This part closes the open rear of a dial gauge's round aluminium case and keeps out workshop dust. The case's flat rear face is a ring from 42 to 53 mm in diameter, with three M2 tapped holes 23.6 mm from its centre, at 60, 180 and 300 degrees; the screws' heads are 3 mm across. A thumb may press on the middle with 100 N, and the nearest part of the mechanism lies 1.4 mm inside the rear face. It comes off for service, and 20,000 are needed a year.

A flat disc does the job, so I blank it from aluminium 5052 sheet, tumble off the burrs and anodise it.

The thumb settles the thickness. Over the 42 mm opening, 100 N spread on a 10 mm patch bends a 1 mm disc to about 140 MPa, under the sheet's yield of some 190 MPa. The middle sinks by about 0.3 mm, well short of the mechanism at 1.4 mm. Half the thickness would see four times the stress and stay bent.

The diameter is 52.6 mm, so the edge stays 0.2 mm inside the case's rear face and can't catch a hand. Three 2.2 mm holes give the M2 screws 0.1 mm all round.

CAD program (CadQuery, mm):

```python
"""Back."""

import cadquery as cq
from math import cos, radians, sin

BACK_D, BACK_T, BACK_SCREW, BACK_SCREW_R, BACK_SCREW_ANGLES = 52.6, 1, 2, 23.6, (60, 180, 300)


def polar(radius, angle):
    return radius * cos(radians(angle)), radius * sin(radians(angle))


back = (
    cq.Workplane("XY")
    .circle(BACK_D / 2)
    .pushPoints([polar(BACK_SCREW_R, a) for a in BACK_SCREW_ANGLES])
    .circle(BACK_SCREW / 2 + 0.1)
    .extrude(BACK_T)
)

result = back
```
